Body of a pneumatic two-jaw gripper; it guides the jaws and holds the air. 1,000 a year. Datum: piston axis in the finger-face plane; X jaw travel, Z towards the adapter.
- Adapter, z 91: M12, or M8 passed through, at (±65, ±35); two diagonal 16 mm sleeves.
- Side bracket: M10 across at x ±65, z 57; 16 mm sleeves.
- Jaws: 33.7 wide, up to z 35.3; three 15° ribs a side at z 15.5, 23.5, 31.5, reaching y ±23.6; x 0.5 to 91.5, sliding 25 outward.
- Wedge 79 x 26, top stop z 41.6; rod 24.94.
- Oval piston 114.8 x 74.8, recess 38; travel 25; 8 bar.
- Cover on z 82, air passages at (±38, -41); M6 at (±48, -36), (±45, 39).
- Jaw-side sheet 55 square, M3 on 42.
- G1/8 hoses; 4 mm magnetic switches, front and rear; M8 inductive at x ±83, over cams that reach z 37.2.
- 4,000 N pull on either jaw.

Bore and slideway share one block, so piston, rod and jaws line up without a joint between them. I mill it from 7075-T6, broach the grooves, hard anodise it and lap the bore.

The bore is 115 x 75 mm and leaves 2 mm of wall to the side-bracket holes. Only 3 mm of floor separates it from the wedge's pocket. That is too short to guide a rod, so a 36 mm boss rises 8 mm from the floor, where the piston's recess drops over it, and makes the rod hole 11 mm long. Boss and pocket floor are also the two end stops, and both bend the floor; their roots get 2 mm radii.

The grooves are 7 mm deep, so the ribs bear on their flanks and their tips stay 0.4 mm clear. Under 4,000 N the six flanks see about 1.2 MPa on average.

Below each inductive switch I leave a 0.5 mm ledge, which sets its height.

The model, in CadQuery:

```python
"""Housing."""

import math
import cadquery as cq

PITCH = {3: 0.5, 5: 0.8, 6: 1, 10: 1.5, 12: 1.75}
TAP_DRILL = {3: 2.5, 5: 4.2, 6: 5, 10: 8.5, 12: 10.2}
EDGE = 0.3
CARBIDE_POINT, HSS_POINT = 140, 118
LENGTH, WIDTH, HEIGHT = 234, 100, 91
FACE_Z, STEP_Z, NECK_L = 1, 53, 154
BEVEL, CORNER_L = 7, 14.5
CHANNEL_W, FLOOR_Z = 34, 35.5
RIBS, RIB_Z, RIB_PITCH = 3, 15.5, 8
GROOVE_MOUTH, GROOVE_DEPTH, GROOVE_R, FLANK_ANGLE = 5.6, 7, 0.4, 15
TOOTH_R, MOUTH_CHAMFER = 0.6, 0.4
CAM_SLOT_W, CAM_SLOT_DEPTH = 8, 2
RIB_ZS = [RIB_Z + k * RIB_PITCH for k in range(RIBS)]
FLANK_SLOPE = math.tan(math.radians(FLANK_ANGLE))
BORE_L, BORE_W, BORE_FLOOR_T = 115, 75, 3
STROKE = 25
ROD_HOLE_D = 25
ROD_GUIDE_L = 11
BOSS_D = 36
STOP_ROOT_R = 2  # at the rod boss and the wedge's pocket, where both end stops bend the bore's floor
ROD_GROOVE_D = 29.5
ROD_GROOVE_W = 3
ROD_LAND = 6.5  # between wedge and seal, where the side load of a grip by one jaw bears
BORE_LEAD, BORE_LEAD_ANGLE = 1, 20  # the mouth is 77 wide, the piston's seal 75.9
OVAL_SPAN = BORE_L - BORE_W
BORE_LEAD_L = BORE_LEAD / math.tan(math.radians(BORE_LEAD_ANGLE))
COVER_L = 112
COVER_RECESS = 9
COVER_GAP = 0.5
NOTCH_DEPTH = 8
BULGE_R, BULGE_BLEND, WAIST, WAIST_Y = 43.5, 10, 2.5, 24
BULGE_PLAY = 0.1  # the two bulges pilot the cover in its recess
FRONT_SCREW, REAR_SCREW = (48, -36), (45, 39)  # unlike, so that the cover goes on one way only
COVER_THREAD = 9.5
COVER_Z = HEIGHT - COVER_RECESS
PORT_X, PORT_Z = 41, 69
PORT_D = 9.728
PORT_DRILL = 8.8
PORT_THREAD = 9.4
PORT_DEPTH = 10.8
PURGE_THREAD = 7
PASSAGE_D, PASSAGE_X, PASSAGE_Y = 5, 38, -41
UNDERCUT_D, UNDERCUT_H, UNDERCUT_REACH = 32, 3, 9
PURGE_Z = RIB_ZS[1]  # M5
MOUNT_X, MOUNT_Y, MOUNT_BORE_D = 65, 35, 14.5
MOUNT_BORE_Z, MOUNT_THREAD, END_THREAD = 43, 22, 8
SEAT_D, SEAT_DEPTH = 16, 4  # H7 seats for centring sleeves
CROSS_Z, CROSS_D, CROSS_BORE_D, CROSS_BORE_DEPTH = 57, 11, 17, 23
END_HOLE_Y, END_HOLE_Z = 30, 37.5  # M5
GROOVE_W, GROOVE_FLOOR, GROOVE_END_Z, GROOVE_END_R = 12, 3.5, 29.5, 5
SLOT_X, SLOT_D, SLOT_MOUTH, SLOT_END_Z = 2.8, 4.2, 3.2, 32
SLOT_BORE_Z, SLOT_MOUTH_DEPTH, SLOT_FLOOR_R = 40.5, 7.7, 1.5  # the undercut ends below the magnets' travel, short of the slot's end
SLOT_CLEAR = 0.2  # of the floor of the cover's notch, past which the magnetic switches slide in
SLOT_Y = WIDTH / 2 - NOTCH_DEPTH + SLOT_CLEAR + SLOT_D / 2
SHEET, SHEET_R, SHEET_SCREWS, SHEET_GAP = 55, 6, 42, 0.2
SHEET_POCKET = 1.3
SHEET_THREAD = 7.5
JAW_STEP_Z = 2.6
WEDGE_H = 14
ROD_ROOT_R = 1
WEDGE_POCKET_L, WEDGE_POCKET_W, WEDGE_POCKET_R = 88, 32, 5.5
WEDGE_TOP_Z = JAW_STEP_Z + STROKE
WEDGE_BASE_Z = WEDGE_TOP_Z + WEDGE_H  # closed, the wedge stops here on the floor of its pocket
BORE_END_Z, BOSS_Z = WEDGE_BASE_Z + BORE_FLOOR_T, WEDGE_BASE_Z + ROD_GUIDE_L
ROD_GROOVE_Z = WEDGE_BASE_Z + ROD_LAND + ROD_GROOVE_W / 2
SENSOR_X = 83
SENSOR_HOLE_D = 8.5
SENSOR_STOP_D, SENSOR_STOP_Z = 7.2, 38  # the ledge that holds the switch 0.8 off the cam's foot
BRACKET_T = 12
BRACKET_POCKET_L, BRACKET_POCKET_DEPTH, BRACKET_PLAY = 20, 2, 0.2
BRACKET_SCREW_Y = 9
FIXING_SCREW_Z = 14
FIXING_THREAD = 7.5
BRACKET_Z = STEP_Z - BRACKET_POCKET_DEPTH
SIDES = (1, -1)
ON_BASE = (True, True, False)
UP, DOWN = (0, 0, 1), (0, 0, -1)
MOUNTS = [(sx * MOUNT_X, sy * MOUNT_Y) for sx in SIDES for sy in SIDES]
SLEEVES = [(s * MOUNT_X, s * MOUNT_Y) for s in SIDES]
COVER_SCREWS = [(s * x, y) for s in SIDES for x, y in (FRONT_SCREW, REAR_SCREW)]
SHEET_HOLES = [(sx * SHEET_SCREWS / 2, sy * SHEET_SCREWS / 2) for sx in SIDES for sy in SIDES]
PASSAGE_A, PASSAGE_B = (-PASSAGE_X, PASSAGE_Y), (PASSAGE_X, PASSAGE_Y)
PASSAGE_ANGLE = math.degrees(math.atan2(PASSAGE_Y, PASSAGE_X - OVAL_SPAN / 2))


def toward_passage(radius, side=1):
    """The point at this radius from the centre of the bore's round end, on the line to that side's air passage."""
    angle = math.radians(PASSAGE_ANGLE)
    return side * (OVAL_SPAN / 2 + radius * math.cos(angle)), radius * math.sin(angle)


def tap_drill_depth(size, thread):
    """A blind hole is drilled two pitches deeper than its thread."""
    return thread + 2 * PITCH[size]


def hole(at, along, d, depth, lead_in=0.0, point=None):
    """What cuts a hole from its mouth, with a 45 degree lead-in, and a flat floor or a drill's point of this angle."""
    at, along = cq.Vector(*at), cq.Vector(*along)
    tool = cq.Solid.makeCylinder(d / 2, depth, at, along)
    if lead_in:
        tool = tool.fuse(cq.Solid.makeCone(d / 2 + lead_in, d / 2, lead_in, at, along))
    if point:
        tip = d / 2 / math.tan(math.radians(point / 2))
        tool = tool.fuse(cq.Solid.makeCone(d / 2, 0, tip, at + along * depth, along))
    return tool


def tapped_hole(at, along, size, thread):
    drilled = hole(at, along, TAP_DRILL[size], tap_drill_depth(size, thread), point=CARBIDE_POINT)
    return drilled.fuse(hole(at, along, size, thread))


def oval(width, z):
    """The bore's outline at another width and height."""
    return cq.Workplane("XY", origin=(0, 0, z)).slot2D(OVAL_SPAN + width, width)


def guide_channel():
    """The channel with its six grooves, drawn as (y, z)."""
    wall, bottom = CHANNEL_W / 2, CHANNEL_W / 2 + GROOVE_DEPTH
    wide, narrow = GROOVE_MOUTH / 2, GROOVE_MOUTH / 2 - GROOVE_DEPTH * FLANK_SLOPE
    half = [(wall, 0), *(p for z in RIB_ZS for p in ((wall, z - wide), (bottom, z - narrow), (bottom, z + narrow), (wall, z + wide))), (wall, FLOOR_Z)]
    return (
        cq.Workplane("YZ")
        .polyline([*half, *((-y, z) for y, z in reversed(half))])
        .close()
        .extrude(LENGTH / 2, both=True)
        .edges("|X")
        .filter(lambda e: abs(e.Center().y) > bottom - GROOVE_R)
        .fillet(GROOVE_R)
        .edges("|X")
        .filter(lambda e: abs(e.Center().y) < wall + TOOTH_R and 1 < e.Center().z < FLOOR_Z - 1)
        .fillet(TOOTH_R)
    )


def cover_recess(gap=0.0, play=0.0):
    """The room for the cover, waisted at the mounting holes and bulged round the bore, with gap and play."""
    end = COVER_L / 2 + gap
    half = [(end, -WIDTH / 2), (end - WAIST, -WAIST_Y), (end - WAIST, WAIST_Y), (end, WIDTH / 2)]
    bulges = oval(2 * (BULGE_R + play), COVER_Z).extrude(COVER_RECESS)
    return (
        cq.Workplane("XY", origin=(0, 0, COVER_Z))
        .polyline([*half, *((-x, -y) for x, y in half)])
        .close()
        .extrude(COVER_RECESS)
        .union(bulges)
        .edges("|Z")
        .filter(lambda e: 1 < abs(e.Center().y) < MOUNT_Y)
        .fillet(BULGE_BLEND - gap)
    )


def housing_plan():
    half = [(LENGTH / 2 - CORNER_L, -WIDTH / 2), (LENGTH / 2, BEVEL - WIDTH / 2), (LENGTH / 2, WIDTH / 2 - BEVEL), (LENGTH / 2 - CORNER_L, WIDTH / 2)]
    return cq.Workplane("XY", origin=(0, 0, FACE_Z)).polyline([*half, *((-x, -y) for x, y in half)]).close()


def in_slideway_mouth(edge):
    at = edge.Center()
    return abs(at.x) > LENGTH / 2 - 0.01 and abs(at.y) < END_HOLE_Y and FACE_Z + 1 < at.z < STEP_Z - 1


def slot_mouth():
    """What opens a switch slot, with a round floor."""
    return (
        cq.Workplane("XY")
        .slot2D(HEIGHT - SLOT_END_Z + SLOT_MOUTH, SLOT_MOUTH)
        .extrude(SLOT_MOUTH_DEPTH)
        .faces(">Z")
        .edges()
        .fillet(SLOT_FLOOR_R)
    )


mouth = slot_mouth().val()

# Guide body and neck
part = housing_plan().extrude(STEP_Z - FACE_Z)
part = part.union(cq.Workplane("XY", origin=(0, 0, STEP_Z)).box(NECK_L, WIDTH, HEIGHT - STEP_Z, centered=ON_BASE))
for s in SIDES:
    part = part.cut(
        cq.Workplane("YZ")
        .polyline([(s * WIDTH / 2, FACE_Z), (s * (WIDTH / 2 - BEVEL), FACE_Z), (s * WIDTH / 2, FACE_Z + BEVEL)])
        .close()
        .extrude(LENGTH / 2, both=True)
    )

# Slideway and cam slot with their chamfered mouths, and the pockets for wedge and cover sheet
part = part.cut(guide_channel())
part = part.cut(cq.Workplane("XY", origin=(0, 0, FLOOR_Z)).box(LENGTH, CAM_SLOT_W, CAM_SLOT_DEPTH, centered=ON_BASE))
part = part.edges().filter(in_slideway_mouth).chamfer(MOUTH_CHAMFER)
part = part.cut(
    cq.Workplane("XY", origin=(0, 0, FLOOR_Z))
    .box(WEDGE_POCKET_L, WEDGE_POCKET_W, WEDGE_BASE_Z - FLOOR_Z, centered=ON_BASE)
    .edges("|Z")
    .fillet(WEDGE_POCKET_R)
    .faces(">Z")
    .edges()
    .fillet(STOP_ROOT_R)
)
part = part.cut(
    cq.Workplane("XY", origin=(0, 0, FACE_Z))
    .box(SHEET + 2 * SHEET_GAP, SHEET + 2 * SHEET_GAP, SHEET_POCKET, centered=ON_BASE)
    .edges("|Z")
    .fillet(SHEET_R + SHEET_GAP)
)
for x, y in SHEET_HOLES:
    part = part.cut(tapped_hole((x, y, FACE_Z + SHEET_POCKET), UP, 3, SHEET_THREAD))

# Cover recess, oval bore with its lead-in, and the rod boss with its seal groove
part = part.cut(cover_recess(COVER_GAP, BULGE_PLAY))
part = part.cut(oval(BORE_W, BORE_END_Z).extrude(COVER_Z - BORE_END_Z))
part = part.cut(oval(BORE_W, COVER_Z - BORE_LEAD_L).extrude(BORE_LEAD_L, taper=-BORE_LEAD_ANGLE))
part = part.union(cq.Workplane("XY", origin=(0, 0, BORE_END_Z)).circle(BOSS_D / 2).extrude(BOSS_Z - BORE_END_Z))
part = part.edges(cq.selectors.NearestToPointSelector((0, 0, BORE_END_Z))).fillet(STOP_ROOT_R)
part = part.cut(hole((0, 0, WEDGE_BASE_Z), UP, ROD_HOLE_D, ROD_GUIDE_L, ROD_ROOT_R))
part = part.cut(hole((0, 0, ROD_GROOVE_Z - ROD_GROOVE_W / 2), UP, ROD_GROOVE_D, ROD_GROOVE_W))
for x, y in COVER_SCREWS:
    part = part.cut(tapped_hole((x, y, COVER_Z), DOWN, 6, COVER_THREAD))

# Air: A runs up to the cover, B down to an undercut at the bore's end, the purge port into the slideway
for s in SIDES:
    part = part.cut(hole((s * PORT_X, -WIDTH / 2, PORT_Z), (0, 1, 0), PORT_DRILL, PORT_DEPTH, point=CARBIDE_POINT))
    part = part.cut(hole((s * PORT_X, -WIDTH / 2, PORT_Z), (0, 1, 0), PORT_D, PORT_THREAD))
part = part.cut(hole((*PASSAGE_A, COVER_Z), DOWN, PASSAGE_D, COVER_Z - PORT_Z + PASSAGE_D / 2, point=CARBIDE_POINT))
part = part.cut(hole((*PASSAGE_B, COVER_Z), DOWN, PASSAGE_D, COVER_Z - BORE_END_Z - UNDERCUT_H / 2, point=CARBIDE_POINT))
part = part.cut(hole((*toward_passage(BORE_W / 2 + UNDERCUT_REACH - UNDERCUT_D / 2), BORE_END_Z), UP, UNDERCUT_D, UNDERCUT_H))
part = part.cut(hole((0, -WIDTH / 2, PURGE_Z), (0, 1, 0), TAP_DRILL[5], (WIDTH - CHANNEL_W) / 2))
part = part.cut(hole((0, -WIDTH / 2, PURGE_Z), (0, 1, 0), 5, PURGE_THREAD))

# Mounting holes, upright and across
for x, y in MOUNTS:
    part = part.cut(hole((x, y, FACE_Z), UP, MOUNT_BORE_D, MOUNT_BORE_Z - FACE_Z))
    part = part.cut(hole((x, y, HEIGHT), DOWN, TAP_DRILL[12], HEIGHT - MOUNT_BORE_Z))
    part = part.cut(hole((x, y, HEIGHT), DOWN, 12, MOUNT_THREAD))
for x, y in SLEEVES:
    part = part.cut(hole((x, y, HEIGHT), DOWN, SEAT_D, SEAT_DEPTH, EDGE))
for s in SIDES:
    part = part.cut(hole((s * MOUNT_X, -WIDTH / 2, CROSS_Z), (0, 1, 0), CROSS_D, WIDTH))
    part = part.cut(hole((s * MOUNT_X, -WIDTH / 2, CROSS_Z), (0, 1, 0), CROSS_BORE_D, CROSS_BORE_DEPTH))
    part = part.cut(hole((s * MOUNT_X, WIDTH / 2, CROSS_Z), (0, -1, 0), SEAT_D, SEAT_DEPTH, EDGE))

# Sensor grooves
for s in SIDES:
    part = part.cut(
        cq.Workplane("XY", origin=(0, -s * (WIDTH - GROOVE_FLOOR) / 2, GROOVE_END_Z))
        .box(GROOVE_W, GROOVE_FLOOR, HEIGHT - GROOVE_END_Z, centered=ON_BASE)
        .edges("|Y")
        .fillet(GROOVE_END_R)
    )
    for x in (-SLOT_X, SLOT_X):
        part = part.cut(hole((x, -s * SLOT_Y, COVER_Z), DOWN, SLOT_D, COVER_Z - SLOT_BORE_Z, point=HSS_POINT))
        side = cq.Plane(origin=(x, -s * WIDTH / 2, (SLOT_END_Z + HEIGHT) / 2), xDir=UP, normal=(0, s, 0))
        part = part.cut(cq.Workplane(obj=mouth.moved(cq.Location(side))))

# Each end: two M5 holes for a dust cover, and the sensor bracket's pocket, bore and thread
for s in SIDES:
    for y in (-END_HOLE_Y, END_HOLE_Y):
        part = part.cut(tapped_hole((s * LENGTH / 2, y, END_HOLE_Z), (-s, 0, 0), 5, END_THREAD))
    part = part.cut(
        cq.Workplane("XY", origin=(0, 0, BRACKET_Z))
        .center(s * (SENSOR_X + BRACKET_PLAY / 2), s * (BRACKET_POCKET_L - BRACKET_T / 2) / 2)
        .slot2D(BRACKET_POCKET_L + BRACKET_T / 2 + 2 * BRACKET_PLAY, BRACKET_T + BRACKET_PLAY, 90)
        .extrude(BRACKET_POCKET_DEPTH)
    )
    part = part.cut(hole((s * SENSOR_X, 0, BRACKET_Z), DOWN, SENSOR_HOLE_D, BRACKET_Z - SENSOR_STOP_Z))
    part = part.cut(hole((s * SENSOR_X, 0, BRACKET_Z), DOWN, SENSOR_STOP_D, BRACKET_Z - FLOOR_Z))
    part = part.cut(tapped_hole((s * NECK_L / 2, s * BRACKET_SCREW_Y, BRACKET_Z + FIXING_SCREW_Z), (-s, 0, 0), 3, FIXING_THREAD))

result = part
```
